- Locks a drone's folding arm open. The user turns it by 70 degrees and slides it back along the arm to fold.
- Datum: hinge pin, z outward along the arm.
- Fixed root: 32 mm outside up to z 28, then a cone to 30.6 mm at z 34, where it ends. Lock without play here.
- Arm: neck of 26.8 mm from z 38 to 46, then two opposite lugs of 30.2 mm, each 80 degrees wide, to z 52. The tube beyond is 26 mm.
- A sprung 4 mm ball stands out to radius 14 at z 42.8, under the middle of one lug.
- Load: 40 N across the arm, 323 mm from the pin.
- Propeller tips pass 44 mm below the arm's axis.
- Gloved hands, rain, dust. It must not be turned on past the lock.
- 80,000 a year.

A bayonet does what a thread can't: it lets go in 70 degrees, and then slides. Two inner cams of 90 degrees pass through the 100 degree gaps between the lugs. Turned, they run under the lugs on a 12 degree slope and draw the sleeve down the root's cone. The skirt beside the cone has 0.07 mm of clearance, so only the cone bears.

If the sleeve takes all the bending, that is 40 N x 283 mm = 11.3 N m halfway between cone and lugs. On a wall of 30.4 by 37.2 mm this gives 4 MPa. Glass-filled nylon is ample, and the mould forms cams, flutes and grip in one shot. Its halves meet in the bore at the foot of the cams.

The ball clicks into flutes 15 degrees apart, so one is always near the place where a sleeve draws tight. A rib on each cam meets its lug if someone turns too far.

Twelve outer ribs give a gloved hand its grip. They reach 40 mm across, well clear of the propeller.

CAD program (FreeCAD, mm):

```python
"""Lock sleeve."""

import math
import FreeCAD as App
import Part
from FreeCAD import Vector

FINE_DRAFT = 0.6
TUBE_START = 52
ROOT_D = 32
ROOT_END = 34
WEDGE = [(ROOT_D / 2, ROOT_END - 6), (15.3, ROOT_END)]  # the cone on which the sleeve draws tight
LUG_D, LUG_Z, LUG_ARC, NECK_D, NECK_Z = 30.2, 46, 80, 26.8, 38
LOCK_TURN = 70
CAM_ARC = 90
CAM_SLOPE = 12
CAM_BORE = 27
CAM_FOOT = NECK_Z + 1
CLICK = 15
STOP_ANGLE, STOP_WIDTH, SKIRT_RELIEF = 64, 2, (0.07, 0.6)  # the skirt clears the root, so that only the cone bears
BALL_D = 4
BALL_OUT = 0.8
SLEEVE_D = 40
SLEEVE_START = 20
SLEEVE_END = 58
SLEEVE_RIBS = 12

ORIGIN, X, Z = Vector(0, 0, 0), Vector(1, 0, 0), Vector(0, 0, 1)


def tan(angle):
    return math.tan(math.radians(angle))


HALF_TURNS = [180, 0]


def rib(length, width, height, pos, r=0, draft=FINE_DRAFT):
    """A block that narrows by its draft."""
    inset = height * tan(draft)
    top = outline(length - 2 * inset, width - 2 * inset, r - inset if r else 0, height)
    solid = Part.makeLoft([outline(length, width, r), top], True, True)
    return solid.translated(pos)


def turned(profile, arc=360):
    """A profile of (radius, z) revolved about z, from x on."""
    points = [Vector(r, 0, z) for r, z in profile]
    return Part.Face(Part.makePolygon(points + points[:1])).revolve(ORIGIN, Z, arc)


def outline(length, width, r=0, z=0):
    x, y = length / 2, width / 2
    if not r:
        return Part.makePolygon([Vector(-x, -y, z), Vector(x, -y, z), Vector(x, y, z), Vector(-x, y, z), Vector(-x, -y, z)])
    a, b = x - r, y - r
    return Part.Wire([
        Part.makeLine(Vector(-a, -y, z), Vector(a, -y, z)),
        Part.makeCircle(r, Vector(a, -b, z), Z, 270, 360),
        Part.makeLine(Vector(x, -b, z), Vector(x, b, z)),
        Part.makeCircle(r, Vector(a, b, z), Z, 0, 90),
        Part.makeLine(Vector(a, y, z), Vector(-a, y, z)),
        Part.makeCircle(r, Vector(-a, b, z), Z, 90, 180),
        Part.makeLine(Vector(-x, b, z), Vector(-x, -b, z)),
        Part.makeCircle(r, Vector(-a, -b, z), Z, 180, 270),
    ])


r, bore, foot = SLEEVE_D / 2, LUG_D / 2 + 0.12, CAM_FOOT

cam = turned([(CAM_BORE / 2, foot), (bore + 1, foot), (bore + 1, LUG_Z + 2), (CAM_BORE / 2 + 0.1, LUG_Z + 2)], CAM_ARC)
cam = cam.rotated(ORIGIN, Z, 90 - LOCK_TURN - CAM_ARC / 2)

# everything above the sloping plane goes
above = Part.makeBox(80, 80, 20, Vector(-40, -40, 0))
above.Placement = App.Placement(Vector(0, 0, LUG_Z), App.Rotation(Z, LUG_ARC / 2 - 1) * App.Rotation(X, CAM_SLOPE))
cam = cam.cut(above)

# click grooves, each with its seam towards the axis
groove_r = BALL_D / 2 - 0.03
groove_h = LUG_Z + 1 - foot
groove_x = NECK_D / 2 - 0.2 + BALL_OUT - BALL_D / 2
groove = Part.makeCone(groove_r, groove_r + groove_h * tan(FINE_DRAFT), groove_h, Vector(-groove_x, 0, foot))
for k in range(-2, 3):
    cam = cam.cut(groove.rotated(ORIGIN, Z, 180 + k * CLICK))

stop = rib(2.6, STOP_WIDTH, TUBE_START - 1 - foot, Vector(CAM_BORE / 2 + 1.25, 0, foot))
cam = cam.fuse(stop.rotated(ORIGIN, Z, STOP_ANGLE)).removeSplitter()

sleeve = turned([(ROOT_D / 2 + 0.7, SLEEVE_START), (ROOT_D / 2 + 0.15, SLEEVE_START + 0.6),
                 (ROOT_D / 2 + SKIRT_RELIEF[0], WEDGE[0][1] - SKIRT_RELIEF[1]), WEDGE[1],
                 (bore, foot), (bore + 0.2, SLEEVE_END), (16.6, SLEEVE_END), (r - 1.6, SLEEVE_END - 4), (r - 1.1, SLEEVE_START)])

# the inner end of each rib stays buried in the wall
grip = rib(3.2, 5, SLEEVE_END - SLEEVE_START - 5, Vector(r - 1.5, 0, SLEEVE_START), 1.2)
ribs = [grip.rotated(ORIGIN, Z, i * 360 / SLEEVE_RIBS) for i in range(SLEEVE_RIBS)]
cams = [cam.rotated(ORIGIN, Z, turn) for turn in HALF_TURNS]
sleeve = sleeve.fuse(ribs).removeSplitter()
sleeve = sleeve.fuse(cams).removeSplitter()

result = sleeve
Part.show(result)
```
